Two side plates, left and right, tie a lifting column together; 300 are needed a year. Take y from the ball screw's axis and z from the saddle that they stand on. The saddle has M5 screws at y = -55 and 35 and 4 mm dowels at y = -85 and 5. A column plate, 12.7 mm thick and 140 mm wide between the two, butts against the inner face at y = -36, with M5 screws at z = 9, 74 and 139 and dowels at z = 33 and 115. The plate with the ball nut lies on top at z = 149.3, on M5 screws at y = -15 and 35. Outside go three M4 cover standoffs at (y, z) = (-80, 24), (-80, 134) and (15, 134), on the right also a cable duct on M4 screws at (-10, 24) and (-10, 59), a 20 mm cable passage at (17, 41), and on the left an M5 × 0.5 sensor at (-77, 89), whose lead comes back in through the plate at (21, 89). The screw pushes with 1300 N at its peak, shared by both plates.

Squareness decides here, not strength: the column's rails follow these plates. So each is milled from 9.5 mm 6061, 144 × 149.3 mm, with its foot, top and dowel holes true to one another.

Each plate sees 650 N. At the section through the window, 91 × 9.5 mm remain, so the direct stress is under 1 MPa. Even if the nut's plate were held rigidly at its ends, its 1300 × 150 / 8 = 24 N·m would add only 18 MPa. The thickness comes from the edges, which must hold M5 threads 14 mm deep and 4 mm dowels side by side in one line.

Dowels place the plate on the saddle and the column on the plate, and screws only clamp. At the foot the dowels slip in; at the column they are tight in reamed through holes.

All side holes go right through. That lets one piece serve on either side: the left one uses the sensor's thread, the right one the duct's, and 300 a year share one set-up. A 53 × 45 mm window with 10 mm corners lets the sensor's lead in, and is milled in the same clamping.

The model, in OpenSCAD:

```openscad
// Tower cheek. Drawn on the right; the left one is the same, moved across.
// x runs from the middle between the two; the ball screw's axis is at y = -195, and the saddle's top at z = 710.7.

$fn = 96;
eps = 0.01;

PITCH_5 = 0.8;  // metric coarse thread
CLEAR_5 = 5.5;  // ISO 273 medium
GUIDE_15_TOP = 28;
PLATE_10 = 9.53;
PLATE_13 = 12.7;
LEAD_IN = 0.4;  // on reamed and bored seats
PIN_D = 4;  // ISO 2338; one hole is so much tight, the other so much free
PIN_LENGTH = 12;
PIN_FIT = 0.02;
GIRDER_TOP = 670;
SADDLE_Z = GIRDER_TOP + GUIDE_15_TOP;
SADDLE_TOP = SADDLE_Z + PLATE_13;
RAM_FRONT = -278;
RAM_REAR = RAM_FRONT + PLATE_13;
RAM_BLOCK_ZS = [744, 826];
PILLAR_Y = RAM_REAR + GUIDE_15_TOP;
PILLAR_HALF = 70;
PILLAR_TOP = 860;
CHEEK_YS = [-290, -146];
CHEEK_OUT = PILLAR_HALF + PLATE_10;
CHEEK_MIDDLE = PILLAR_HALF + PLATE_10 / 2;
Z_SENSOR = [RAM_FRONT + PLATE_13 / 2, 800];
CHAIN_PORT = [-178, 752];
CHAIN_PORT_D = 20;
PILLAR_SCREW_ZS = [720, 785, 850];
CHEEK_FOOT_SCREW_YS = [-250, -160];
CHEEK_PIN_YS = [-280, -190];
NUT_PLATE_SCREW_YS = [-210, -160];
EDGE_SCREW_LENGTH = 25;
SLEEVE_SPOTS = [[-275, 735], [-275, 845], [-180, 845]];  // y and z of the standoffs
DUCT_SCREWS = [[-205, 735], [-205, 770]];

// Places a tool on the outer face, with its z into the plate.
module from_outside(spot) {
    translate([CHEEK_OUT, spot[0], spot[1]]) rotate([0, -90, 0]) children();
}

module from_below(y) {
    translate([CHEEK_MIDDLE, y, SADDLE_TOP]) children();
}

module from_above(y) {
    translate([CHEEK_MIDDLE, y, PILLAR_TOP]) rotate([180, 0, 0]) children();
}

module drilled(d, depth) {
    translate([0, 0, -eps]) cylinder(d = d, h = depth + eps);
}

module through(d) {
    drilled(d, PLATE_10 + eps);
}

module lead_in(d) {
    translate([0, 0, -eps])
        cylinder(r1 = d / 2 + LEAD_IN + eps, r2 = d / 2 - 0.1, h = LEAD_IN + 0.1 + eps);
}

// Tapped holes; a blind one is drilled two pitches past its thread.
module threaded(m, pitch, depth) {
    drilled(m, depth);
    drilled(m - pitch, depth + 2 * pitch);
}

module edge_thread() {
    threaded(5, PITCH_5, ceil(EDGE_SCREW_LENGTH - PLATE_13 + 1.5 * PITCH_5));
}

// Reamed hole for a dowel, on the side that slips on; a blind one is drilled past the reamer.
module pinned() {
    d = PIN_D + PIN_FIT;
    depth = PIN_LENGTH / 2 + 1;
    drilled(d, depth);
    lead_in(d);
    drilled(PIN_D - 0.2, depth + 0.5);
}

module window(ys, zs, r) {
    translate([PILLAR_HALF - eps, 0, 0])
        rotate([90, 0, 90])
            linear_extrude(PLATE_10 + 2 * eps)
                translate([ys[0], zs[0]])
                    offset(r = r) offset(delta = -r)
                        square([ys[1] - ys[0], zs[1] - zs[0]]);
}

difference() {
    translate([PILLAR_HALF, CHEEK_YS[0], SADDLE_TOP])
        cube([PLATE_10, CHEEK_YS[1] - CHEEK_YS[0], PILLAR_TOP - SADDLE_TOP]);

    window([-215, -162], [785, 830], 10);
    from_outside(CHAIN_PORT) through(CHAIN_PORT_D);

    for (z = PILLAR_SCREW_ZS)
        from_outside([PILLAR_Y + PLATE_13 / 2, z]) through(CLEAR_5);

    for (y = CHEEK_FOOT_SCREW_YS) from_below(y) edge_thread();
    for (y = NUT_PLATE_SCREW_YS) from_above(y) edge_thread();

    for (spot = DUCT_SCREWS) from_outside(spot) through(4);
    for (spot = SLEEVE_SPOTS) from_outside(spot) through(4);
    from_outside(Z_SENSOR) through(5);

    for (y = CHEEK_PIN_YS) from_below(y) pinned();
    for (z = RAM_BLOCK_ZS)
        from_outside([PILLAR_Y + PLATE_13 / 2, z]) {
            through(PIN_D - PIN_FIT);
            lead_in(PIN_D - PIN_FIT);
        }
}
```
